A 10 t module stands on an AGV's deck on four feet, each 150 mm square and carrying 24.5 kN. Each side of the deck needs a top surface for two of them. From the deck's centre, the frame below offers a beam from 295 to 395 mm out and a rim from 688 to 738 mm, both running lengthwise, with cross ribs 100 mm wide at 350 and 850 mm either way. The rim also crosses both ends of the deck, from 1,235 to 1,285 mm from the centre, and its outer corners are cut off by 100 mm. Feet may land between the ribs. Two M18 × 1 proximity sensors per side look up at the load, 520 mm out and 600 mm either way. Ten surfaces a year, for indoor use.

The worst case is a foot that misses the ribs and stands between beam and rim, over a span of 293 mm. Taking a strip 300 mm wide, the moment is 24.5 kN × (293/4 − 150/8) mm = 1.34 kN·m. In 12 mm plate that is 185 MPa; in 8 mm it would be 417, past the yield of S355. So it is 12 mm S355, cut by laser.

The outline follows the frame: 443 × 2,570 mm, from the beam's inner edge to the rim's outer edge, with the two outer corners cut by 100 mm. The edges then lie over steel that they can be welded to.

The sensors screw straight into two M18 × 1 threads, so they need no brackets. The plate is the same for both sides, turned half round.

The model, in CadQuery:

```python
"""Deck plate."""

import cadquery as cq

CORNER = 100
DECK_HALF_W = 738
DECK_HALF_L = 1285
DECK_OPEN = 295
DECK_T = 12
LOAD_SENSORS, LOAD_SENSOR = (1040, 1200), (18, 55)

top = (
    cq.Workplane("XY", origin=(DECK_OPEN, 0, 0))
    .box(DECK_HALF_W - DECK_OPEN, 2 * DECK_HALF_L, DECK_T, centered=(False, True, False))
    .edges("|Z and >X")
    .chamfer(CORNER)
)

holes = (
    cq.Workplane("XY")
    .pushPoints([(LOAD_SENSORS[0] / 2, y) for y in (-LOAD_SENSORS[1] / 2, LOAD_SENSORS[1] / 2)])
    .circle(LOAD_SENSOR[0] / 2)  # M18 x 1
    .extrude(DECK_T)
)

result = top.cut(holes)
```
